The tail of a motor-driven cutting carriage rides on one small swivelling roller, and this part joins the roller to its stem. Take the stem's axis and the rail's top face as datum.

- Stem: 8 mm, pressed in from above by 12 mm. Its 14 mm collar sits 24 mm above the rail.
- Roller: 22 mm across with a 25 mm central rib, 9.6 mm wide. It turns on a 5 mm pin, 11 mm above the rail and 23.5 mm from the stem's axis.
- The pin has a head on one side and a clip on the other, 16 mm apart.
- Load: 17 N in normal running, 100 N when someone leans on the grip.
- The part swings all round under a body 34.5 mm above the rail.
- Dust and spatter fall on it. Make 1,500 a year.

Everything hangs on a press fit and a pin, so I want solid metal round both. A block of free-cutting steel, milled and nickel-plated, gives that without welding.

It is 16 mm wide, to suit the pin, with a 10 mm slot. That leaves 3 mm cheeks and 0.2 mm beside each face of the roller. The slot is open above and below, so one cutter makes it from above in the same set-up as the stem's hole. It stops 14.5 mm from the pin, which clears the rib by 2 mm.

With 100 N on the roller the cheeks bend over 14.5 mm. Two sections of 3 x 21 mm see about 3 MPa. The 8 mm hole is reamed 14 mm deep, 2 mm more than the stem needs. The underside stays 3 mm off the rail, and the tail is rounded.

The part in CadQuery (millimetres):

```python
"""Castor fork. The origin lies on the stem's axis at the rail's underside, 4 mm below the rail's top face; y points up."""

import math
import cadquery as cq

RAIL_T = 4
LEAD = 0.5  # chamfer that leads into a bore

ROLLER_D = 22
CASTOR_TRAIL = 23.5
ROLLER_Z = RAIL_T + ROLLER_D / 2
CASTOR_HALF, CASTOR_GAP, CASTOR_TOP, CASTOR_THROAT = 8, 5, 28, -9

fork = (
    cq.Workplane("XY")
    .box(43, CASTOR_TOP - 7, 2 * CASTOR_HALF, centered=(False, False, True))
    .translate((-34, 7, 0))
    .edges("|Z and <X and <Y").fillet(9)
    .edges("|Z and >X and <Y").fillet(5)
    .edges("|Z and >X and >Y").fillet(1.5)
    .edges("|Z and <X and >Y").fillet(11)
)

slot = (
    cq.Workplane("XY")
    .box(CASTOR_THROAT + 45, CASTOR_TOP + 1, 2 * CASTOR_GAP, centered=(False, False, True))
    .translate((-45, 0, 0))
    .edges("|Y").fillet(3.2)
)
fork = fork.cut(slot)

# roller pin
fork = (
    fork.faces(">Z")
    .workplane(origin=(-CASTOR_TRAIL, ROLLER_Z, CASTOR_HALF))
    .hole(5)
)

# stem bore, which ends in the drill's point
r, depth = 8 / 2, 14
bore = (
    cq.Workplane("XY")
    .polyline([
        (0, CASTOR_TOP + 0.4),
        (r + LEAD + 0.4, CASTOR_TOP + 0.4),
        (r, CASTOR_TOP - LEAD),
        (r, CASTOR_TOP - depth),
        (0, CASTOR_TOP - depth - r / math.tan(math.radians(59))),
    ])
    .close()
    .revolve(360, (0, 0, 0), (0, 1, 0))
)

result = fork.cut(bore)
```
